Shears for single tomatoes pinch the stalk between two fingers before they cut it. The fixed finger is of hard nylon and needs a soft, gripping face. Origin: where the stalk stands, at the finger's top edge.

- The finger's flat face runs from 56 mm behind the stalk to 7 mm ahead of it, and is 12 mm high.
- The fruit's shoulder sits in a hollow of 20 mm radius, centred 23 mm below the top edge. Nothing may stand into it.
- The soft face must lie 2 mm in front of the finger's face, level with the blade's edge.
- The opposite finger's top lies 0.3 mm lower than this one's.
- Pinch: 30 N, at every cut.
- Sap, damp, and fruit for eating. It should be easy to renew. 40 a year, and spares.

The pad is flat and 2 mm thick, so it can be cut from plain rubber sheet. EPDM stands damp and sap. The pad's edge touches the fruit, so the sheet must be of a food-contact grade, and the laser's soot is washed off before the pad is glued on. A laser cuts it without a tool, and a worn pad is peeled off and a new one glued on.

It is 61 × 10.7 mm, with its top 0.3 below the finger's, level with the opposite finger. It starts 2 mm inside the finger's rear edge and 1 mm above its lower one, so no corner hangs over to be peeled up.

A round bite of 40 mm diameter follows the hollow, so no rubber stands into it. Above the fruit's middle this leaves a strip only 2.7 mm high to hold the stalk. That is the price of cutting close to the fruit: all 30 N press on that narrow strip, and I expect it to wear first.

The model, in CadQuery:

```python
"""Cup pad, laid flat: x runs forward along the finger, and y up. The stalk stands at x = 170, and the finger's top edge is y = 4. The face at z = 0 grips, and the one at z = 2 is glued."""

import cadquery as cq

SHEAR_TABLE = 4
FINGER_X, FINGER_LOW, FINGER_PAD = (114, 177), -8, 2
CUP_D, CUP_X, CUP_ROOF = 40, 170, 1
JAW_PLAY = 0.3

left, right = FINGER_X[0] + 2, FINGER_X[1]
bottom, top = FINGER_LOW + 1, SHEAR_TABLE - JAW_PLAY

cup = (
    cq.Workplane("XY")
    .center(CUP_X, CUP_ROOF - CUP_D / 2)
    .circle(CUP_D / 2)
    .extrude(FINGER_PAD)
)

pad = (
    cq.Workplane("XY", origin=(left, bottom, 0))
    .box(right - left, top - bottom, FINGER_PAD, centered=False)
    .edges("|Z")
    .fillet(1)
    .cut(cup)
)

result = pad
```
